The last wheel of a steering servo is also its output shaft, and it turns the position sensor. Heights are above the shoulder it rests on.

- Driving pinion: 11 teeth, module 0.5, 20°, shift +0.36, 11.0 mm away, from 0.3 to 5.25 mm. Ratio 32:11. Above it is a wheel of 7.28 mm radius, up to 8.35 mm.
- Below: fixed spigot, 5 mm, up to 3.45 mm.
- Above: bush with 6 mm bore from 8.65 to 10.65 mm, then a 6 × 1 O-ring in a 7.65 mm gland.
- Sensor shaft: 3 mm, flats 2 mm apart, up to 6.65 mm; at mid-travel they lie parallel to the line from shaft to pinion. No play allowed.
- Stops at ±95° from the direction straight away from the pinion: lugs from 4.9 mm radius outward, undersides at 5.25 mm.
- Horn: 25-tooth spline, 5.9 mm, from 12.35 to 15.85 mm; 2.6 mm tapping screw.
- Room radius 8.8 mm.

It carries 0.34 N·m at stall, and water must not pass. 200,000 a year.

Wheel, journal, spline and stop tab are one acetal moulding, since acetal slides well in the bush and on the spigot. All outer sealing surfaces form in one mould half, so no parting line crosses the O-ring.

The 32-tooth wheel is 17.2 mm across and 4.5 mm thick, with a 1.8 mm web between rim and hub. The hub is 7.1 mm, which leaves 0.17 mm to the neighbouring wheel.

The journal is 5.95 mm, and a 20° ramp leads down from it to the spline roots, so the O-ring meets no step when it is pushed over. At the 5.4 mm spline root, with the screw hole taken out, 0.34 N·m gives about 11 MPa in shear.

Four crush ribs in the sensor's slot grip its flats 0.09 mm tight. The horn screw's hole is blind, and 1.5 mm of solid plastic separates it from the slot, which keeps water out. A tab 1.8 mm wide reaches 7.3 mm radius to meet the lugs.

CAD program (build123d, mm):

```python
"""Output gear.

Its z = 0 is the wheel's underside, drawn in the middle of its end play, 0.15 above the shoulder.
Constants ending in _Z count from the underside of the servo's case, where the shoulder is at 26.35.
"""

from collections import namedtuple
from math import acos, cos, degrees, radians, sin, tan
from build123d import *

DRAFT = 0.6
INSIDE_R = 0.4
Stage = namedtuple("Stage", "module pinion wheel pinion_shift wheel_shift backlash")
STAGE_4 = Stage(0.5, 11, 32, 0.36, 0.18, 0.05)
PRESSURE_ANGLE = 20
ROOT_FILLET = 0.4  # in modules, where flank and root meet
CRUSH, CRUSH_RIB_R = 0.09, 0.12  # the slot's ribs hold the sensor's flats this much tight across; radius of a rib
OUTPUT_Z, OUTPUT_FACE, OUTPUT_RIM_BORE = 26.5, 4.5, 12
OUTPUT_WEB_Z, OUTPUT_WEB_T = 27.8, 1.8
HUB_D, HUB_Z, JOURNAL_D, SEAL_RAMP_ANGLE = 7.1, 34.85, 5.95, 20
SPLINE_TEETH, SPLINE_D, SPLINE_ROOT_D, SPLINE_Z, SPLINE_TIP_Z = 25, 5.9, 5.4, 38.1, 42.2  # standard 25T servo spline
HORN_HOLE_D, HORN_HOLE_DEPTH = 2.2, 7.4  # blind, for a 2.6 tapping screw
STOP_TAB_W, STOP_TAB_R, STOP_TAB_Z = 1.8, 7.3, 33.6
SPIGOT_Z = 29.8
SPIGOT_BORE = 5.08
POT_SHAFT_D, POT_FLATS, POT_SHAFT_Z = 3, 2, 33
SLIP = 0.1
UP = Align.CENTER, Align.CENTER, Align.MIN
DOWN = Align.CENTER, Align.CENTER, Align.MAX


def level(z, x=0):
    """A sketch plane at height z, centred on the shaft at x."""
    return Plane(origin=(x, 0, z))


def polar(radius, angle):
    return radius * cos(radians(angle)), radius * sin(radians(angle))


def involute_outline(module, teeth, shift, backlash, turn=0.0):
    """Spur teeth whose round roots are filleted into the flanks, the first on +x and turned by so many pitches."""
    pitch_r = module * teeth / 2
    base_r = pitch_r * cos(radians(PRESSURE_ANGLE))
    tip_r, root_r = pitch_r + module * (1 + shift), pitch_r - module * (1.25 - shift)
    foot_r = root_r + module / 4
    start_r = max(base_r, foot_r)
    thickness = module * (radians(90) + 2 * shift * tan(radians(PRESSURE_ANGLE)) - backlash)

    def roll(radius):
        angle = acos(base_r / radius)
        return tan(angle) - angle

    flank = [(r, degrees(thickness / (2 * pitch_r) + roll(pitch_r) - roll(r))) for r in (start_r, (start_r + tip_r) / 2, tip_r)]
    foot, tip, pitch = flank[0][1], flank[-1][1], 360 / teeth
    with BuildLine(mode=Mode.PRIVATE) as tooth:
        for side in (-1, 1):
            ThreePointArc(*(polar(r, side * half) for r, half in flank))
            if foot_r < start_r:
                Line(polar(foot_r, side * foot), polar(start_r, side * foot))
        Line(polar(tip_r, -tip), polar(tip_r, tip))
        ThreePointArc(polar(foot_r, foot), polar(root_r, pitch / 2), polar(foot_r, pitch - foot))
    with BuildSketch() as outline:
        make_face([edge.rotate(Axis.Z, pitch * (k + turn)) for k in range(teeth) for edge in tooth.edges()])
        fillet(outline.vertices().sort_by_distance((0, 0))[:2 * teeth], ROOT_FILLET * module)
    return outline.sketch


def wheel_outline(stage, turn=0.0):
    return involute_outline(stage.module, stage.wheel, stage.wheel_shift, stage.backlash, turn)


def web_recess(hub_d, rim_d, z, depth):
    """The hollow between a wheel's hub and rim, from its face at z."""
    with BuildPart() as recess:
        with BuildSketch(level(z)):
            Circle(rim_d / 2)
            Circle(hub_d / 2, mode=Mode.SUBTRACT)
        extrude(amount=depth)
        fillet(recess.edges().group_by(Axis.Z)[-1 if depth > 0 else 0], INSIDE_R)
    return recess.part


with BuildPart() as gear:
    extrude(wheel_outline(STAGE_4), OUTPUT_FACE)
    web_z = OUTPUT_WEB_Z - OUTPUT_Z
    add(web_recess(HUB_D, OUTPUT_RIM_BORE, 0, web_z), mode=Mode.SUBTRACT)
    add(web_recess(HUB_D, OUTPUT_RIM_BORE, OUTPUT_FACE, web_z + OUTPUT_WEB_T - OUTPUT_FACE), mode=Mode.SUBTRACT)
    with BuildSketch(level(OUTPUT_FACE)):
        Circle(HUB_D / 2)
    extrude(amount=HUB_Z - OUTPUT_Z - OUTPUT_FACE, taper=DRAFT)
    Cylinder(JOURNAL_D / 2, SPLINE_Z - OUTPUT_Z, align=UP)

    # Stop tab
    with BuildSketch(level(web_z + OUTPUT_WEB_T)):
        Rectangle(STOP_TAB_R, STOP_TAB_W, align=(Align.MIN, Align.CENTER))
    extrude(amount=STOP_TAB_Z - OUTPUT_WEB_Z - OUTPUT_WEB_T, taper=DRAFT)

    # Spline, with a lead-in at its tip; its roots ramp up to the journal, so that the O-ring meets no step
    pitch = 360 / SPLINE_TEETH
    flanks = ((SPLINE_ROOT_D, -0.42), (SPLINE_D, -0.14), (SPLINE_D, 0.14), (SPLINE_ROOT_D, 0.42))
    with BuildPart():
        with BuildSketch(level(SPLINE_Z - OUTPUT_Z)):
            Polygon(*(polar(d / 2, pitch * (k + at)) for k in range(SPLINE_TEETH) for d, at in flanks), align=None)
        extrude(amount=SPLINE_TIP_Z - SPLINE_Z)
        with Locations((0, 0, SPLINE_TIP_Z - OUTPUT_Z)):
            Cone(SPLINE_ROOT_D / 2 + SLIP / 2 + SPLINE_D * tan(radians(30)), SPLINE_ROOT_D / 2 + SLIP / 2, SPLINE_D, align=DOWN, mode=Mode.INTERSECT)
    with Locations((0, 0, SPLINE_Z - OUTPUT_Z)):
        Cone(JOURNAL_D / 2, JOURNAL_D / 2 - tan(radians(SEAL_RAMP_ANGLE)), 1, align=UP)
    with Locations((0, 0, SPLINE_TIP_Z - OUTPUT_Z)):
        Cone(HORN_HOLE_D / 2 - HORN_HOLE_DEPTH * tan(radians(DRAFT)), HORN_HOLE_D / 2, HORN_HOLE_DEPTH, align=DOWN, mode=Mode.SUBTRACT)

    # Bore for the fixed spigot, and the ribbed slot that turns the potentiometer without play
    Cylinder(SPIGOT_BORE / 2, SPIGOT_Z + 0.3 - OUTPUT_Z, align=UP, mode=Mode.SUBTRACT)
    with BuildSketch():
        Circle((POT_SHAFT_D + SLIP) / 2)
        Rectangle(2 * POT_SHAFT_D, POT_FLATS + SLIP, mode=Mode.INTERSECT)
        with GridLocations(POT_SHAFT_D / 2, POT_FLATS - CRUSH + 2 * CRUSH_RIB_R, 2, 2):
            Circle(CRUSH_RIB_R, mode=Mode.SUBTRACT)
    extrude(amount=POT_SHAFT_Z + 0.3 - OUTPUT_Z, mode=Mode.SUBTRACT)

result = gear.part
```
